A 25 kg cargo drone lands on two tubular skids. Four of these pieces, two to a skid, are all that touches the ground.
- The skid's tube is 16 mm across. Each piece has a straight run of 116 mm, between a welded leg socket and the place where the tube's end bends up.
- It goes on over that end, which is bent by 45° at 50 mm radius, and comes off again when worn.
- It must not creep along the tube when the drone slides on concrete or a van's floor.
- Each carries 61 N standing, and takes its share of a landing at 1 m/s.
- Outdoors, on grit and wet grass.
- Spares aside, 400 a year.

It has to stretch over a bend, grip afterwards and soften the landing, and foam rubber does all three. The bore is 15 mm on a 16 mm tube, so the sleeve holds by its own stretch. There is no glue to scrape off when a worn one is changed.

The outside is 28 mm. On the tube that leaves about 6 mm of foam under the metal, to be squashed on landing and worn away by grit. A length of 104 mm uses most of the straight run and spreads the 61 N, yet stops short of socket and bend.

The ends are rounded by 3 mm, so that they don't catch and peel when the skid slides. Five shallow grooves, 0.7 mm deep, run round the outside.

It is pressed in a split mould round a mandrel, which forms bore, rounded ends and grooves in one step.

The part in CadQuery (millimetres):

```python
"""Skid sleeve."""

import cadquery as cq

GEAR_D = 16
FOAM_D = 28
FOAM_L = 104
FOAM_GRIP = 1
FOAM_RIBS = 6
FOAM_GROOVE = 0.7

grooves = (
    cq.Workplane("XZ")
    .pushPoints(
        [
            (FOAM_D / 2 + 3 - FOAM_GROOVE, FOAM_L * (k / FOAM_RIBS - 0.5))
            for k in range(1, FOAM_RIBS)
        ]
    )
    .circle(3)
    .revolve(360, (0, 0, 0), (0, 1, 0))
)

sleeve = (
    cq.Workplane("XY")
    .cylinder(FOAM_L, FOAM_D / 2)
    .edges("%CIRCLE")
    .fillet(3)
    .cut(grooves)
    .faces(">Z")
    .workplane()
    .hole(GEAR_D - FOAM_GRIP)
)

result = sleeve
```
